Three 3 mm leads and one of 1.8 mm pass through the middle of a robot joint whose hollow rotor, 18 mm in bore, turns round them at up to 3,000 rpm; a part fixed to the slow output must shield them. From the bottom of its seat in the output hub, a bore of 13.98 mm and 15.5 deep, it runs through the rotor to z = 146, where the bonded output encoder ring, 14 mm in bore, rests on a shim on its end. A rubber seal for a 14 mm shaft grips it near z = 34, and from z = 129.5 to 139.5 a bronze bush in the rotor steadies it, with a bore of 14.02 that can close by 0.035 when pressed in; the yearly need is 180.

The part is made from drawn C45 tube, 15 × 12, sawn and faced to 146. Tube drawn to 14 can come 0.08 under size, with nothing left to grind; the next size up leaves 0.5 a side to take off. The 1 mm wall leaves the leads a 12 mm way and keeps 2 clear of the rotor's bore.

The outside is turned down and ground to 14.00, and one end is pressed into the hub with 0.02 of interference, so the tube turns with the output and needs no screw.

The tail runs in the rotor's bush at up to π × 14 × 3,000/60,000 = 2.2 m/s, so it must never bind. From z = 126.5 it is ground to 13.94. Even if the bush closes by the full 0.035, 14.02 − 0.035 − 13.94 = 0.045 of play remains. The same tail lets the encoder ring slip on for bonding.

Steel takes the ground finish that the bush needs. The ends are chamfered for pressing and to spare the leads.

The model, in build123d:

```python
"""Arm cable tube.

It is drawn in the joint's frame, with z along the axis from the output to the cap: the bottom of its seat in the hub, the brief's z = 0, lies at z = -73.5.
"""

import math
from functools import cache
from build123d import *

EDGE = 0.5  # lead-in chamfer
BOARD_T = 1.6
READ_HEAD = (5, 5, 0.9)
AIR_GAP = 0.45
RING_SHIM = 0.5  # picked from 0.1 to 0.9 for each encoder ring, by a depth gauge on the board's standoffs, to give that gap within 0.05
TAIL_PLAY = 0.06  # ground off the cable tube's tail: pressing closes the bush's bore by up to 0.035, which leaves 0.045 or more to run in
RING_LIP = 0.8
LINER_L = 3


class JointSize:
    """The sizes of an arm joint; pick chooses between those of J1 to J3 and those of J4 to J6."""

    def __init__(j, name, pick):
        j.name = name
        # outside
        j.d, j.branch_d, j.wall = pick(140, 90), pick(138, 88), pick(6, 4)
        j.end, j.branch, j.top = pick(-84, -54), pick(84, 64), pick(95, 70)
        j.rim, j.slant = pick(49, 35), pick(19, 15)  # the slanted joint with the cap
        j.arch, j.arch_r, j.arch_step = pick(-44, -31), pick(87, 62), 0.5  # the raised skirt
        j.bead, j.bead_h, j.cap_wall, j.cap_edge = 2.5, pick(7, 5), pick(2.5, 2), pick(6, 3.5)
        j.nib, j.notch = pick(4, 3), pick(3, 2.4)  # the bead's point toward the branch; how far each screw's well runs out into the cap's edge
        j.band, j.band_d, j.band_bore = pick(12, 11), pick(139, 89), pick(134, 85)  # the band is stretched onto its lip
        # spigot and socket under each band
        j.lip_d, j.socket, j.throat, j.pocket = pick(135, 86), pick(128, 79), pick(120, 71), pick(52, 38)
        j.seam_m, j.seam_n, j.seam_l = pick(4, 3), pick(12, 8), pick(12, 10)
        # output bearing, its clamp ring and seal
        j.cross_bore, j.cross_d, j.cross_w = pick(80, 40), pick(120, 65), pick(16, 10)
        j.clamp_d, j.clamp_t, j.clamp_pcd, j.clamp_n = pick(135.6, 82), pick(6, 5), pick(127, 73), pick(12, 6)
        j.neck, j.seal_d, j.seal_t = pick(90, 48), pick(102, 56), 4
        j.hub_lip, j.flange_pilot = pick(4, 3), pick(3, 2)
        j.flange_m, j.flange_n, j.flange_pcd, j.flange_l = pick(6, 4), pick(8, 6), pick(64, 30), pick(25, 20)
        j.dowel_d, j.dowel_l, j.dowel_pcd = pick(6, 4), pick(20, 12), pick(64, 31)  # two dowels carry the torque from hub to flange
        # strain wave cup set, size 32 or 17, with a large-bore wave generator
        j.spline_d, j.spline_w, j.teeth_d, j.cup_l = pick(110, 60), pick(14, 6.5), pick(81.3, 43.2), pick(24, 21.5)
        j.spline_m, j.spline_n, j.spline_pcd, j.spline_l = pick(5, 3), pick(12, 8), pick(100, 54), pick(25, 14)
        j.boss_d, j.boss_bore, j.boss_t, j.boss_seat = pick(52, 27.2), pick(26, 11), pick(7, 4), 1.7
        j.boss_rim, j.flex_room = pick(1.5, 1), pick(1.5, 1)  # a narrow rim centres the boss; beyond it the hub leaves the cup's diaphragm room to flex
        j.boss_m, j.boss_n, j.boss_pcd, j.boss_l = pick(8, 5), pick(8, 6), pick(40, 19), pick(20, 12)
        j.v_ring_bore, j.v_ring_d, j.v_ring_h = pick(13.5, 9.7), pick(22, 15), pick(5.5, 4.5)  # keeps the grease out of the rotor shaft
        # frameless motor, 85 x 26 or 50 x 14, on bearings 6805 or 6803
        j.stator_d, j.stack, j.winding, j.stator_rim = pick(85, 50), pick(26, 14), pick(5.5, 4), pick(2.2, 1.6)
        j.gap_d, j.rotor_bore = pick(63, 35), pick(51, 26)
        j.journal, j.ball_d, j.ball_w, j.ball_inner, j.ball_stop = pick(25, 17), pick(37, 26), pick(7, 5), pick(28.8, 19.9), pick(33, 23)
        j.flat = j.journal / 2 - 0.7  # the wave generator and the brake are driven by flats
        j.clip_t, j.clip_groove, j.clip_w, j.clip_lug = pick(1.2, 1), pick(23.9, 16.2), pick(3, 2.3), pick(4.4, 3.8)  # DIN 471: it takes the wave generator's thrust
        j.clip_gap, j.clip_ear, j.clip_hole = pick(4.2, 3.3), pick(4, 3.4), pick(2, 1.7)
        j.shaft_bore, j.tube_d, j.tube_bore = pick(18, 12), pick(14, 10), pick(12, 8)
        j.bush_d, j.bush_l = pick(20, 13), pick(10, 8)  # the cable tube's tail runs in a bush in the rotor shaft
        j.web_t, j.casing_d, j.casing_flange, j.casing_t, j.lead_hole = pick(14, 9), pick(93, 56), pick(125, 80), 4, pick(6, 4)
        # the bearing plate closes a bore in the web that lets the wave generator through; the motor casing holds its lip down, clear of the spline screws' tips
        j.plate_d, j.plate_lip, j.plate_lip_t, j.cord, j.cord_groove = pick(84, 45), pick(92, 53), pick(2.5, 0.9), pick(2, 1.5), pick(2.65, 2)
        # brake, board and cap fixings
        j.brake_d, j.brake_h, j.brake_pcd, j.brake_l = pick(76, 52), pick(16, 10.5), pick(66, 43), pick(20, 12)
        j.post_m, j.post_r, j.post_af, j.post_l, j.cap_post_l = pick(4, 3), pick(58, 36), pick(7, 5.5), pick(75, 45), 10
        j.board_d, j.cable_r, j.lead_r, j.cap_seat_t = pick(127, 81), pick(55, 35), pick(55, 33.5), 3.4
        j.well, j.phases_d, j.core_d = pick(4.5, 3.5), pick(3.8, 2.8), pick(3, 2.2)
        j.lane, j.coax_x, j.slack_r = pick(3.4, 2.6), pick(4, 2.7), pick(34, 22)
        j.release = pick((-45, -10), (-29, -8))
        # heights along the axis, from the output to the cap
        j.face = j.end - j.band
        j.cross = j.end + j.clamp_t
        j.boss = j.cross + j.cross_w + j.hub_lip
        j.sole = j.boss + 2
        j.hub_low, j.hub_face, j.hub_top = j.cross + j.flange_pilot, j.sole - j.flex_room, j.boss + j.boss_seat
        j.spline = j.boss + j.cup_l
        j.cam = j.spline + 0.5
        j.clip_slot = j.cam - j.clip_t - 0.1
        j.shaft_low = j.clip_slot - 2
        j.web = j.spline + j.spline_w
        j.floor = j.web + j.web_t
        j.shelf = j.floor + 3
        j.front_ball = j.floor - 1 - j.ball_w
        j.o_ring = (j.web + 1 + j.floor - j.plate_lip_t) / 2
        j.stator = j.floor + pick(2, 1) + j.winding
        j.rear_ball = j.stator + j.stack + j.winding + pick(2, 1)
        j.brake = j.rear_ball + j.ball_w + pick(2, 1.5)
        j.board = j.floor + j.casing_t + j.post_l
        j.track = j.board - READ_HEAD[2] - AIR_GAP
        j.disc_top = j.brake + pick(10, 6)
        j.shaft_top = j.board - pick(7, 6)
        j.tube_low, j.tail, j.tube_top = j.cross + j.flange_pilot + 1.5, j.shaft_top - j.bush_l - 3, j.board - RING_SHIM
        j.liner = j.board + RING_LIP + LINER_L
        j.cap_seat = j.board + BOARD_T + j.cap_post_l
        j.offset = j.branch - j.face  # from one axis to the next, branch on output


ARM = JointSize("Arm", lambda large, small: large)


def half_section(points, edge=EDGE):
    """The half section through (radius, height) points, for revolving; square outside corners are chamfered."""
    corners = [Vector(r, 0, z) for r, z in points]
    sense = sum(a.cross(b).Y for a, b in zip(corners, corners[1:] + corners[:1]))
    outline = []
    for before, at, after in zip(corners[-1:] + corners, corners, corners[1:] + corners[:1]):
        a, b = at - before, after - at
        if edge and at.X > 0 and a.normalized().cross(b.normalized()).Y * math.copysign(1, sense) > 0.95:
            size = min(edge, 0.4 * a.length, 0.4 * b.length)
            outline += [at - a.normalized() * size, at + b.normalized() * size]
        else:
            outline.append(at)
    return Face(Wire.make_polygon(outline))


@cache
def make_cable_tube(j):
    bore, r, tail = j.tube_bore / 2, j.tube_d / 2, (j.tube_d - TAIL_PLAY) / 2
    with BuildPart() as tube:
        revolve(half_section([(bore, j.tube_low), (r, j.tube_low), (r, j.tail - 1), (tail, j.tail), (tail, j.tube_top), (bore, j.tube_top)], 0.3), Axis.Z)
    return tube.part


result = make_cable_tube(ARM)
```
